You're designing the plate that joins glass, display and chassis at the front of the control unit. Measure y across from the centre and s up the slope from the glass's lower edge.

- Glass, 245 x 143 mm with 12 mm upper corners, is bonded to the plate's front and must hide it.
- Display: body 179 x 114 mm, centred at s 72, face flush with the plate's front. Its board lies 8 mm behind that face, with M3 holes at y ±97, s 22 and 122.
- Chassis flanges behind have 3.4 mm holes at y ±108, s 42 and 116.
- Below s 57.5 the plate sits inside a cover that is 238 mm wide.

A finger presses the glass with 20 N. The plate needs its own M4 earth stud; the lead arrives low on the -y side. Build 1,000 a year.

A flat plate does the whole job: 2 mm aluminium 5052-H32, laser-cut and powder coated black, with the earth point masked.

Above s 58.5 it is 244 mm wide, 0.5 mm inside the glass's edge on each side. Below that it steps in to 237 mm to fit the cover. The display stands in a window of 180.5 x 115.5 mm, with 0.75 mm of room all round.

No screw may show or touch the glass, so all fixings are clinched in. The chassis studs have 3 mm holes and the display's standoffs 4.2 mm holes. Between these and the window 4.7 mm of plate remains.

The earth stud's 4 mm hole is at y -90, s 7.5, in the 13 mm strip under the window, near its lead. The 20 N press pushes the plate back against the chassis flanges, so the studs only have to hold it there.

The model, in CadQuery:

```python
"""Screen carrier."""

from math import cos, radians, sin
import cadquery as cq

WIDTH = 245
SHELL_H = 36.5
EDGE_R = 12
SLOPE = 53
SCREEN_X = 279.5
SCREEN_Z = 30.5
SCREEN_L = 143
KNEE_X = 192
SHEET = 2
CHASSIS_Y = 118.5
FLANGE_Y = 108
SCREEN_STUDS = [(y, s) for y in (-FLANGE_Y, FLANGE_Y) for s in (42, 116)]
M3_CLINCH = 4.2
SCREEN_BOND = (-90, 7.5)
DISPLAY_W = 179
DISPLAY_H = 114
DISPLAY_S = 72
DISPLAY_WINDOW = (DISPLAY_W + 1.5, DISPLAY_H + 1.5)
DISPLAY_SCREWS = [(y, DISPLAY_S + s) for y in (-97, 97) for s in (-50, 50)]


def up_screen(x, z):
    return (SCREEN_X - x) * cos(radians(SLOPE)) + (z - SCREEN_Z) * sin(radians(SLOPE))


CARRIER_EDGE, CARRIER_TOP = WIDTH / 2 - 0.5, SCREEN_L - 0.5  # of the screen carrier


def mirrored(half):
    return half + [(-y, s) for y, s in reversed(half)]


step = up_screen(KNEE_X, SHELL_H) + 1  # below this it lies inside the bottom shell
window = (
    cq.Workplane("XY", origin=(0, DISPLAY_S, 0))
    .rect(*DISPLAY_WINDOW)
    .extrude(SHEET)
    .edges("|Z")
    .fillet(1)
)
plate = (
    cq.Workplane("XY")
    .polyline(mirrored([(CHASSIS_Y, 1), (CHASSIS_Y, step), (CARRIER_EDGE, step), (CARRIER_EDGE, CARRIER_TOP)]))
    .close()
    .extrude(SHEET)
    .edges("|Z")
    .edges("<Y")
    .fillet(2)
    .edges("|Z")
    .edges(">Y")
    .fillet(EDGE_R)
    .cut(window)
    .faces(">Z")
    .workplane(origin=(0, 0, SHEET))
    .pushPoints(SCREEN_STUDS)
    .hole(3)
    .pushPoints([SCREEN_BOND])
    .hole(4)
    .pushPoints(DISPLAY_SCREWS)
    .hole(M3_CLINCH)
)

result = plate
```
